- Job: hold solvent round a pipetting needle so that its outside is washed between liquids, and let the used solvent overflow.
- Stands loose in a well: a 14 mm bore, 70 mm deep, ending in a ledge 1 mm wide round a 12 mm drain. Heights below count from that ledge.
- The needle, 2.5 mm across, comes down on the well's axis to 7 mm above the ledge. It delivers up to 1.7 mL/s from its tip.
- At least the lowest 50 mm of the needle must be washed.
- All overflow has to stay inside the well and reach the drain.
- Liquids: DMF with traces of piperidine and amino acids.
- It is lifted out with tweezers for cleaning.
- 60 a year.

The solvent has to rise quickly past the needle, so the cup is a narrow blind bore. At 6 mm it leaves 23 mm² round the needle, and 1.7 mL/s climbs at about 70 mm/s. The straight bore ends 6 mm above the ledge, 1 mm under the tip, and the drill's cone gives further room below. With the rim at 62 mm, 55 mm of needle is washed, and the overflow starts 8 mm below the well's mouth.

Outside, the cup is 10 mm across, which leaves a 2 mm gap for the waste to fall through. A foot of 13.8 mm, 15 mm high, centres it in the well. Two flats, 10.4 mm apart, cut through the foot and past the ledge, so the waste runs by them into the 12 mm drain.

PTFE withstands the solvents. The cup is turned from rod, and only the flats need milling.

The part in build123d (millimetres):

```python
"""Wash cup. A narrow blind bore: the solvent that the needle gives rises round it, and washes its outside."""

from build123d import *

UP = (0, 0, 1)
ON_BASE = (Align.CENTER, Align.CENTER, Align.MIN)
WELL_BORE = 14
CUP_D, CUP_L, CUP_BORE, CUP_DEPTH, CUP_FOOT = 10, 62, 6, 56, 15


def facing(way, level, points):
    """Places on the face that looks along way and lies at level; a point gives the two other coordinates."""
    k = [abs(c) for c in way].index(1)
    return [Plane((*p[:k], level, *p[k:]), z_dir=way).location for p in points]


def turned(*points):
    """The solid that a profile of radii and heights sweeps about z."""
    return Solid.revolve(Face(Wire.make_polygon([(r, 0, z) for r, z in dict.fromkeys(points)])), 360, Axis.Z)


def cut(places, *steps):
    """Cuts a round hole at each place; a step is a diameter and its depth under the face."""
    with Locations(*places):
        add(turned((0, 0), *[(d / 2, -z) for d, z in steps], (0, -steps[-1][1])), mode=Mode.SUBTRACT)


with BuildPart() as cup:
    Cylinder(CUP_D / 2, CUP_L, align=ON_BASE)
    with BuildSketch():  # the foot centres it in the well, and the waste runs down its flats
        Circle(WELL_BORE / 2 - 0.1)
        Rectangle(CUP_D + 0.4, WELL_BORE, mode=Mode.INTERSECT)
    extrude(amount=CUP_FOOT)
    cut(facing(UP, CUP_L, [(0, 0)]), (CUP_BORE, 0), (CUP_BORE, CUP_DEPTH), (0, CUP_DEPTH + 0.3 * CUP_BORE))

result = cup.part
```
